This piece carries a servo motor on its machine and holds the front bearing. The datum is the mounting face.

Ahead: a recess 80 H7, 3.5 mm deep, and M6 screws on a 100 mm circle, on the diagonals.

Behind: a tubular housing starts at 9.9 mm. It has a 79 mm bore and M4 threads at radius 47 mm, at 30, 120, 210 and 300 degrees. The joint must keep out hosed water.

On the axis: a shaft seal 47 × 7 mm, from 2.4 mm ahead to 4.6 mm behind, and a bearing 47 × 14 mm with its front at 8 mm. A clamp ring, 66 mm across, presses the bearing from behind by four M3 screws at radius 28.5 mm, at 22.5 degrees and every 90 from there. It needs the bearing 0.2 mm proud.

The bearing brings 700 N across and 150 N rearward; the housing brings 9.8 N m. Stay within 105 mm square. We build 12,000 a year.

At 12,000 a year a die casting in A380 pays for its die and gives ribs and pockets at no extra machining. Turning then finishes the pilot, joint face, spigot and both 47 mm seats.

Seal and bearing stop on the two sides of one shoulder, 3.4 mm thick with a 41 mm bore. The bearing's hub ends at 21.8 mm, so the ring stands 0.2 mm proud. Eight pockets hollow the casting between hub and spigot. The ribs between them are 2.5 mm thick at their edges, and four of them run into the bosses for the clamp's screws.

The M4 heads must sink below the mounting face, in counterbores 7.5 mm wide and 6 mm deep. In an 89.4 mm square they would leave 0.25 mm of wall, so each gets a lobe of 6.4 mm radius, which makes that 2.65 mm.

The 6.5 mm spigot has 0.04 mm of play and a groove 1.2 mm deep for a 1.5 mm O-ring.

The part in CadQuery (millimetres):

```python
"""Front flange."""

import math
import cadquery as cq

FRAME = 89.4
HALF = FRAME / 2
DRAFT = 1.5
CORE_DRAFT = 3
CAST_STOCK = 0.5  # on the machined faces of the die castings
LEAD_IN = 0.5
FLANGE_T, FLANGE_CORNER_R = 9.9, 5.5
PILOT_D, PILOT_H = 80, 2.9
BOLT_CIRCLE, BOLT_HOLE = 100, 7
TIE_R, TIE_ANGLE = 47, 30  # the housing screws
LOBE_R, LOBE_BLEND = 6.4, 6
TIE_CBORE, TIE_CBORE_DEEP, M4_CLEAR = 7.5, 6, 4.5
DISH_D, DISH_DEEP = 54, 0.4  # the pilot's face sinks toward the seal
SPIGOT_L, SHORT_SPIGOT_L, SPIGOT_PLAY = 6.5, 5, 0.04
FRONT_HUB_R, FRONT_SHOULDER_D = 27, 41  # seal and bearing stop on the two sides of one shoulder
POCKET_R, POCKET_FLOOR_Z, POCKETS, RIB = (28, 36.3), -1.5, 8, 2.5
RIM_SLOTS, RIM_SLOT_DEEP = [(41.8, 2.4, -21, 21), (41.6, 2.2, 37, 50), (44.5, 7, 59, 61)], 5.5  # radius, width, from and to what angle
FRONT_SEAT_D = 79
FRONT_BEARING, FRONT_BEARING_Z = (20, 47, 14, 28.6), -8  # 6204, locating
BEARING_GRIP = 0.01
CLAMP_NIP = 0.2
CLAMP_SCREW_R = 28.5
CLAMP_BOSS_D = 7
FRONT_HUB_Z = FRONT_BEARING_Z - FRONT_BEARING[2] + CLAMP_NIP
M3_THREAD_DEEP = 9.5
M3_DRILL_DEEP = 11.5
SEAL_W = 7
SEAL_Z = 2.4
GLAND_DEEP = 1.2
GLAND_W = 2
GLAND_AT = 1.5


def polar(r, angle):
    return r * math.cos(math.radians(angle)), r * math.sin(math.radians(angle))


def revolved(corners):
    """A round piece, from half its section through (radius, z) or (radius, z, fillet)."""
    points = [c[:2] for c in corners]
    flat = cq.Sketch().polygon(points + points[:1])
    for x, y, r in [c for c in corners if len(c) > 2]:
        flat = flat.reset().vertices(cq.selectors.NearestToPointSelector((x, y, 0))).fillet(r)
    return cq.Workplane("XZ").placeSketch(flat.reset()).revolve(360, (0, 0, 0), (0, 1, 0))


def lean(depth, angle=DRAFT):
    return depth * math.tan(math.radians(angle))


FRONT_TIES = [polar(TIE_R, TIE_ANGLE + 90 * k) for k in range(4)]
BOLTS = [polar(BOLT_CIRCLE / 2, 45 + 90 * k) for k in range(4)]
CLAMP_SCREWS = [polar(CLAMP_SCREW_R, 180 / POCKETS + 90 * k) for k in range(4)]


def flange_outline():
    def beside_lobe(v):
        on_lobe = any(abs(math.dist((v.X, v.Y), tie) - LOBE_R) < 1e-3 for tie in FRONT_TIES)
        return on_lobe and abs(max(abs(v.X), abs(v.Y)) - HALF) < 1e-3

    return (
        cq.Sketch()
        .rect(FRAME, FRAME)
        .vertices()
        .fillet(FLANGE_CORNER_R)
        .reset()
        .push(FRONT_TIES)
        .circle(LOBE_R)
        .reset()
        .clean()
        .vertices()
        .filter(beside_lobe)
        .fillet(LOBE_BLEND)
        .reset()
    )


def pocket_outline(inset=0):
    """One of the pockets between the ribs that tie the flange's hub to its rim."""
    inner, outer = POCKET_R[0] + inset, POCKET_R[1] - inset
    at_inner, at_outer = [180 / POCKETS - math.degrees(math.asin((RIB / 2 + inset) / r)) for r in (inner, outer)]
    return (
        cq.Sketch()
        .arc(polar(outer, -at_outer), (outer, 0), polar(outer, at_outer))
        .segment(polar(outer, at_outer), polar(inner, at_inner))
        .arc(polar(inner, at_inner), (inner, 0), polar(inner, -at_inner))
        .segment(polar(inner, -at_inner), polar(outer, -at_outer))
        .assemble()
        .vertices()
        .fillet(2.5 - inset)
        .reset()
    )


def rim_slot_outline(r, width, start, end, inset=0):
    """Core the rim out from behind, between the spigot and the seats of the screws."""
    half, middle = width / 2 - inset, (start + end) / 2
    inner, outer = r - half, r + half
    (x0, y0), (x1, y1) = polar(r, start), polar(r, end)
    (dx0, dy0), (dx1, dy1) = polar(half, start - 90), polar(half, end + 90)
    return (
        cq.Sketch()
        .arc(polar(outer, start), polar(outer, middle), polar(outer, end))
        .arc(polar(outer, end), (x1 + dx1, y1 + dy1), polar(inner, end))
        .arc(polar(inner, end), polar(inner, middle), polar(inner, start))
        .arc(polar(inner, start), (x0 + dx0, y0 + dy0), polar(outer, start))
        .assemble()
        .reset()
    )


def core(mouth, floor, z, deep, floor_r):
    """A drafted core that rises from its mouth at z to a floor with rounded edges."""
    return (
        cq.Workplane("XY", origin=(0, 0, z))
        .placeSketch(mouth, floor.moved(cq.Location(cq.Vector(0, 0, deep))))
        .loft(ruled=True)
        .faces(">Z")
        .edges()
        .fillet(floor_r)
    )


def flange_casting():
    """As it leaves the die, which parts at the mounting face."""
    s, back, rear = CAST_STOCK, -FLANGE_T - CAST_STOCK, -FLANGE_T - SPIGOT_L - CAST_STOCK
    pilot, seat, bore, shoulder = PILOT_D / 2 + s, FRONT_SEAT_D / 2 + s, FRONT_BEARING[1] / 2 - s, FRONT_SHOULDER_D / 2 - s
    hub, seal_z, seat_z = FRONT_HUB_Z - s, SEAL_Z - SEAL_W + s, FRONT_BEARING_Z - s
    mounting_face = cq.Workplane("XY", origin=(0, 0, s))

    casting = mounting_face.placeSketch(flange_outline()).extrude(back - s, taper=DRAFT)
    casting = casting.union(
        revolved([(0, PILOT_H + s), (pilot, PILOT_H + s), (pilot + lean(PILOT_H, CORE_DRAFT), s, 0.6), (pilot + 2, s), (pilot + 2, back),
                  (seat + lean(SPIGOT_L), back, 0.6), (seat, rear), (FRONT_HUB_R + lean(rear - hub), rear, 0.5),
                  (FRONT_HUB_R, hub, 0.5), (0, hub)])
    )

    pocket_deep = POCKET_FLOOR_Z - rear
    pocket = core(pocket_outline(), pocket_outline(lean(pocket_deep, CORE_DRAFT)), rear, pocket_deep, 1)
    for k in range(POCKETS):
        casting = casting.cut(pocket.rotate((0, 0, 0), (0, 0, 1), 360 / POCKETS * k))

    casting = casting.union(
        cq.Workplane("XY", origin=(0, 0, hub)).pushPoints(CLAMP_SCREWS).circle(CLAMP_BOSS_D / 2).extrude(-hub, taper=-DRAFT)
    )
    casting = casting.cut(
        revolved([(0, PILOT_H + s), (bore + 0.2, PILOT_H + s), (bore - 0.3, seal_z, 0.8), (shoulder + 0.1, seal_z), (shoulder - 0.2, seat_z),
                  (bore - 0.4, seat_z, 0.8), (bore + 0.3, hub), (0, hub)])
    )

    for slot in RIM_SLOTS:
        rim_core = core(rim_slot_outline(*slot), rim_slot_outline(*slot, lean(RIM_SLOT_DEEP, CORE_DRAFT)), back, RIM_SLOT_DEEP, 0.5)
        for quarter in range(0, 360, 90):
            casting = casting.cut(rim_core.rotate((0, 0, 0), (0, 0, 1), quarter))

    casting = casting.cut(mounting_face.pushPoints(BOLTS).circle(BOLT_HOLE / 2 - s).extrude(back - s, taper=CORE_DRAFT))
    return casting.cut(mounting_face.pushPoints(FRONT_TIES).circle(TIE_CBORE / 2 - s).extrude(-TIE_CBORE_DEEP, taper=4))


def spigot(d, root, way, length=SHORT_SPIGOT_L):
    """A spigot with its O-ring groove, as (radius, z) from the joint face at root to the tip."""
    r = d / 2
    along = [(r, 0), (r, GLAND_AT), (r - GLAND_DEEP, GLAND_AT), (r - GLAND_DEEP, GLAND_AT + GLAND_W), (r, GLAND_AT + GLAND_W), (r, length - LEAD_IN),
             (r - LEAD_IN, length)]
    return [(x, root + way * z) for x, z in along]


def seal_seat():
    """(radius, z) from the pilot's face to the shoulder on which the seal stops."""
    bore, mouth = FRONT_BEARING[1] / 2, PILOT_H - DISH_DEEP
    return [(DISH_D / 2, PILOT_H), (bore + 0.3, mouth), (bore, mouth - 0.8), (bore, SEAL_Z - SEAL_W), (FRONT_SHOULDER_D / 2, SEAL_Z - SEAL_W)]


def bearing_seat():
    """(radius, z) from the end of the hub to the shoulder against which the bearing is clamped."""
    bore = (FRONT_BEARING[1] - BEARING_GRIP) / 2
    return [(bore + LEAD_IN, FRONT_HUB_Z), (bore, FRONT_HUB_Z + LEAD_IN), (bore, FRONT_BEARING_Z), (FRONT_SHOULDER_D / 2, FRONT_BEARING_Z)]


def tapped_hole(d, pitch, deep, drilled):
    """A blind tapped hole that runs down from z = 0."""
    core_r = (d - pitch) / 2
    return revolved([(0, 0), (d / 2, 0), (d / 2, -deep), (core_r, -deep), (core_r, -drilled), (0, -drilled - lean(core_r, 31))])


rear = -FLANGE_T - SPIGOT_L
flange = flange_casting()
# mounting face, pilot, the seats of seal and bearing, and the end of the hub
flange = flange.cut(
    revolved([(FRAME, 0), (PILOT_D / 2, 0), (PILOT_D / 2, PILOT_H - LEAD_IN), (PILOT_D / 2 - LEAD_IN, PILOT_H), *seal_seat(),
              *bearing_seat()[::-1], (POCKET_R[1], FRONT_HUB_Z), (POCKET_R[1], FRONT_HUB_Z - 1), (0, FRONT_HUB_Z - 1), (0, 2 * PILOT_H),
              (FRAME, 2 * PILOT_H)])
)
# joint face and spigot
flange = flange.cut(
    revolved([(FRAME, -FLANGE_T), *spigot(FRONT_SEAT_D - SPIGOT_PLAY, -FLANGE_T, -1, SPIGOT_L), (POCKET_R[1] - 2, rear),
              (POCKET_R[1] - 2, rear - 1), (FRAME, rear - 1)])
)
flange = (
    flange.copyWorkplane(cq.Workplane("XY"))
    .pushPoints(BOLTS)
    .hole(BOLT_HOLE)
    .pushPoints(FRONT_TIES)
    .cboreHole(M4_CLEAR, TIE_CBORE, TIE_CBORE_DEEP)
)
hole = tapped_hole(3, 0.5, M3_THREAD_DEEP, M3_DRILL_DEEP).rotate((0, 0, 0), (1, 0, 0), 180)
for x, y in CLAMP_SCREWS:
    flange = flange.cut(hole.translate((x, y, FRONT_HUB_Z)))

result = flange
```
